We need the sole of a mining machine's foot, the piece that lies on the rock. Sixteen a year.

Datum: the leg's axis at floor level, x along the foot.

- Two upright ribs, 10 mm thick and 600 long, stand on top at y = ±75. Sloping side plates, 460 long, stand near y = ±206, and sloping end plates join them to the ribs near x = ±218.
- Four M20 rock bolts pass down at x = ±148, y = ±140.
- Four M12 socket screws, heads 18 mm across, are put in from below on a 52 mm radius at 45 degrees to the axes.

The leg presses with up to 320 kN. Pull goes into the rock bolts, not into this piece. The floor is rough and wet, and the foot can swing 5 degrees, so its ends must not catch on rock as it is set down. Stay within 850 by 500 mm.

A plate with two bends does this job, so it is laser-cut from 10 mm S355, holes included, and bent on the brake.

The flat part is about 605 x 460 mm, so 320 kN press on it with 1.15 MPa. Between the ribs the plate spans 140 mm. Taken as a strip held at both edges, it sees 1.15 × 140² / 12 / 16.7 = 113 MPa, well under yield. The corners outside the ribs see more, for there the flat part runs 84 mm past the end plates. Taken as a strip held at one edge only, they see 1.15 × 84² / 2 / 16.7 = 243 MPa, still under the 355 MPa at which S355 yields.

Both ends turn up by about 34 degrees to a height of 59 mm, so the leading edge rides over stones when the foot comes down askew. The inside bend radius is 20 mm, twice the thickness. The bends start just beyond the 600 mm ribs, which therefore stand on flat plate.

The rock bolts get 22 mm holes. The socket screws get 24 mm holes, so that head and key pass through the sole.

The model, in CadQuery:

```python
"""Ski."""

import math
import cadquery as cq

FOOT_T = 10
SKI_W = 460
SKI_R, SKI_LINE = 20, [(-385, 55), (-310, 5), (310, 5), (385, 55)]  # middle of the plate
ROCK_BOLT = (148, 140)
ROCK_BOLT_D = 22
BALL_SCREW_R = 52
KEY_HOLE_D = 24

# The edge of the bent plate, from the corners of its middle line
(bend_x, bend_z), (tip_x, tip_z) = SKI_LINE[2:]
rise = math.atan2(tip_z - bend_z, tip_x - bend_x)
half_t = FOOT_T / 2
miter = half_t * math.tan(rise / 2)
dx, dz = half_t * math.sin(rise), half_t * math.cos(rise)
right = [
    (bend_x + miter, bend_z - half_t),
    (tip_x + dx, tip_z - dz),
    (tip_x - dx, tip_z + dz),
    (bend_x - miter, bend_z + half_t),
]
left = [(-x, z) for x, z in reversed(right)]

ski = (
    cq.Workplane("XZ")
    .polyline(right + left)
    .close()
    .extrude(SKI_W / 2, both=True)
)
ski = ski.faces("-Z").edges("|Y").fillet(SKI_R + FOOT_T)
ski = ski.faces("+Z").edges("|Y").fillet(SKI_R)

ski = (
    ski.faces("+Z")
    .workplane(origin=(0, 0, 0))
    .polarArray(BALL_SCREW_R, 45, 360, 4)
    .hole(KEY_HOLE_D)  # for the socket's screws
    .rarray(2 * ROCK_BOLT[0], 2 * ROCK_BOLT[1], 2, 2)
    .hole(ROCK_BOLT_D)
)

result = ski
```
